Design the fan that cools a pump's totally enclosed motor. It sits on the rear end of the motor's shaft, under a cowl with a grille. Distances run rearward from the shaft's shoulder.

- Shaft: 14 mm diameter, with a flat 6 mm from the axis that starts at 2 mm. A groove for a 14 × 1 circlip starts at 14 mm. The shaft ends at 18 mm.
- Pliers must reach the circlip from behind.
- Air comes in from behind. It must leave outward, where the cowl turns it forward round the fan's rim.
- Free room: 138 mm across, from 3 mm ahead of the shoulder to 35 mm behind it.
- Speed: up to 3,000 rpm. The motor may turn either way until the installer has the phases right, and must be cooled both ways.
- Surroundings: 40 °C room air, some splashed water, continuous running.
- Quantity: 20,000 a year.

Because the motor may start in either direction, the ten blades are straight and radial. They stand on the rear of a 128 mm disc, which leaves a ring inside the cowl for the air to pass forward.

The blades are cut back at 45° to form an eye that widens to 70 mm at the rear. Air enters there, and at the circlip the free circle is still 36 mm across, enough for pliers.

The 14 mm hub fills the space between shoulder and circlip. Its D-shaped bore is 0.08 mm tight on the shaft, and the flat carries the torque. The first 2.5 mm of the bore is round and 14.2 mm wide, because the shaft's flat only starts at 2 mm.

Polypropylene is strong enough: at π × 0.128 × 50 = 20 m/s the stress is roughly 900 × 20² = 0.4 MPa.

It is injection moulded along the shaft's axis, so its blades taper from 1.8 to 1.2 mm.

CAD program (CadQuery, mm):

```python
"""Fan."""

import math

import cadquery as cq

FAN_R = 64
FAN_HUB = 14
FAN_BORE = 14
FAN_LEAD = 2.5
FAN_FLAT = 6
BLADES = 10

blades = (
    cq.Workplane("XY", origin=(0, 0, 1))
    .polarArray(FAN_R / 2 + 4, 0, 360, BLADES)
    .rect(FAN_R - 9, 1.8)
    .extrude(30, taper=0.6)
)
inlet = (
    cq.Workplane("XZ")
    .polyline([(0, 10), (14, 10), (38, 34), (0, 34)])
    .close()
    .revolve(360, (0, 0, 0), (0, 1, 0))
)

section = (
    cq.Sketch()
    .polygon([(0, 0), (FAN_R, 0), (FAN_R - 0.1, 2.2), (10, 2.2), (9.7, FAN_HUB), (0, FAN_HUB), (0, 0)])
    .vertices(cq.selectors.NearestToPointSelector((10, 2.2, 0)))
    .fillet(1)
    .reset()
)
hub = cq.Workplane("XZ").placeSketch(section).revolve(360, (0, 0, 0), (0, 1, 0))

# the long edges where the blades stand on the disc
fan = (
    blades.cut(inlet)
    .union(hub)
    .edges()
    .filter(lambda e: e.geomType() == "LINE" and abs(e.Center().z - 2.2) < 0.1 and e.Length() > FAN_R / 2)
    .fillet(0.6)
)

lead = cq.Workplane("XY").circle(FAN_BORE / 2 + 0.1).extrude(FAN_LEAD)

# a tight D bore
bore_r = FAN_BORE / 2 - 0.04
flat_y = math.sqrt(bore_r**2 - FAN_FLAT**2)
bore = (
    cq.Workplane("XY")
    .moveTo(FAN_FLAT, -flat_y)
    .threePointArc((-bore_r, 0), (FAN_FLAT, flat_y))
    .close()
    .extrude(FAN_HUB)
)

result = fan.cut(lead).cut(bore)
```
